The nose of a small robot car rests on a flat disc that a gearmotor spins on the floor. This part is the disc's body, with a soft tyre round it. Heights are above the floor.

- The gearbox's face is at 15.5 mm. Its shaft points down, 9 mm long and 5.4 mm across, with flats 3.7 mm apart on the lower 8.5 mm. A 2 mm tapping screw, with a head 1.6 mm high, goes into its end. Round the shaft, a ring 9 mm across stands 0.4 mm out of the gearbox's face, down to 15.1 mm.
- Screw heads beside the shaft reach down to 11.9 mm.
- The tyre is 70 mm across and lies from 0.5 to 8.5 mm. Its bore suits a 58 mm seat and has a step at 1.7 mm for a 60 mm ledge below.
- The disc carries 1.2 N and slides in every direction. The motor can give 0.02 N m for long, and the car turns only if friction stays near 0.35.
- Dry classroom floors; 10,000 a year.

The tyre would grip the floor, so the body itself has to touch it. I mould it in ABS, with a ring at the bottom that stands 0.5 mm below the tyre. The ring rubs at a radius of about 28.5 mm, so turning takes 1.2 x 0.35 x 28.5 = 12 N mm, well under the motor's 20.

The same ring forms the 60 mm ledge on which the tyre sits. The mould parts on top of this ledge, and the gate is at its edge, where the tyre covers both and the floor doesn't touch.

The 2 mm web lies 4.5 mm above the floor, so the centre screw's head clears it by 2.9 mm. The hub rises to 1 mm below the gearbox's face, which leaves 0.6 mm under the ring round the shaft, and grips 8 mm of the shaft, 0.1 mm tight across the flats. The outer wall ends at 8.8 mm, 3.1 mm below the screw heads. Eight 7 mm holes pierce the web.

The model, in CadQuery:

```python
"""Disc rim. Its origin is the underside of the web, level with the tyre's middle."""

import math
import cadquery as cq

FACE_Z = 15.5
INSIDE_R = 0.5
SHAFT_D, SHAFT_FLATS, SHAFT_L = 5.4, 3.7, 9  # the standard BO shaft
DRAFT = 1
BORE_DRAFT = 0.6
LEAD_IN = 0.3
HUB_GRIP = 0.1  # the hub is pushed on the shaft, this much tight across its flats
HUB_D = 9
HUB_GAP = 1
HUB_CLEAR = 2.3
WEB_T = 2
DISC_T = 8
DISC_RIM_D, DISC_RIM_WALL, DISC_RIM_ABOVE = 58, 2, 4.3
DISC_LIP_D, DISC_LIP_Z = 60, -2.8  # the tyre sits on this lip
DISC_SKID = 0.5  # the lip stands out below the tyre, so that the nose slides on plastic
DISC_RIM_BELOW = DISC_T / 2 + DISC_SKID
DISC_HOLES, DISC_HOLE_D, DISC_HOLE_CIRCLE = 8, 7, 36
DISC_OUT = FACE_Z - DISC_RIM_BELOW  # the web's underside, from the gearbox


def lean(height, angle=DRAFT):
    """What a drafted wall gives up over a height."""
    return height * math.tan(math.radians(angle))


def flatted(plane, diameter, flats):
    """A circle with two flats, which face +y and -y."""
    r, y = diameter / 2, flats / 2
    x = math.sqrt(r**2 - y**2)
    return (
        plane.moveTo(-x, -y)
        .lineTo(x, -y)
        .threePointArc((r, 0), (x, y))
        .lineTo(-x, y)
        .threePointArc((-r, 0), (-x, -y))
        .close()
    )


def hub_bore(floor, top):
    """The seat for the standard BO shaft, with its lead-in. The flats, which grip, have no draft."""
    flats, depth = SHAFT_FLATS - HUB_GRIP, top - floor
    low, high = [SHAFT_D / 2 + end * lean(depth / 2, BORE_DRAFT) for end in (-1, 1)]
    cone = cq.Workplane(obj=cq.Solid.makeCone(low, high, depth, cq.Vector(0, 0, floor)))
    room = (
        cq.Workplane("XY", origin=(0, 0, floor))
        .box(2 * SHAFT_D, flats, depth, centered=(True, True, False))
        .intersect(cone)
    )
    mouth = flatted(cq.Workplane("XY", origin=(0, 0, top)), SHAFT_D + 2 * LEAD_IN, flats + 2 * LEAD_IN)
    lead_in = flatted(
        mouth.workplane(offset=-2 * LEAD_IN), SHAFT_D - 2 * LEAD_IN, flats - 2 * LEAD_IN
    ).loft(ruled=True)
    return room.union(lead_in)


seat, lip, inner, top = DISC_RIM_D / 2, DISC_LIP_D / 2, DISC_RIM_D / 2 - DISC_RIM_WALL, DISC_OUT - HUB_GAP
skid = [(inner + lean(DISC_RIM_BELOW), -DISC_RIM_BELOW), (lip - lean(DISC_RIM_BELOW + DISC_LIP_Z), -DISC_RIM_BELOW)]
brim = [(seat - lean(DISC_RIM_ABOVE - DISC_LIP_Z, BORE_DRAFT), DISC_RIM_ABOVE), (inner + lean(DISC_RIM_ABOVE), DISC_RIM_ABOVE)]
rounded = [(inner, 0), (inner, WEB_T), (HUB_D / 2, WEB_T), *skid, *brim]

section = (
    cq.Sketch()
    .polygon([
        (0, 0), (inner, 0), *skid, (lip, DISC_LIP_Z), (seat, DISC_LIP_Z), *brim, (inner, WEB_T),
        (HUB_D / 2, WEB_T), (HUB_D / 2 - lean(top), top), (0, top), (0, 0),
    ])
    .vertices()
    .filter(lambda v: any(math.dist(v.toTuple()[:2], p) < 0.01 for p in rounded))
    .fillet(INSIDE_R)
    .reset()
)
disc_holes = (
    cq.Workplane("XY")
    .polarArray(DISC_HOLE_CIRCLE / 2, 0, 360, DISC_HOLES)
    .circle(DISC_HOLE_D / 2)
    .extrude(WEB_T)
)
rim = (
    cq.Workplane("XZ")
    .placeSketch(section)
    .revolve(360, (0, 0, 0), (0, 1, 0))
    .cut(disc_holes)
    .cut(hub_bore(DISC_OUT - SHAFT_L, top))
    .cut(cq.Workplane("XY").circle(HUB_CLEAR / 2).extrude(top))
)

result = rim
```
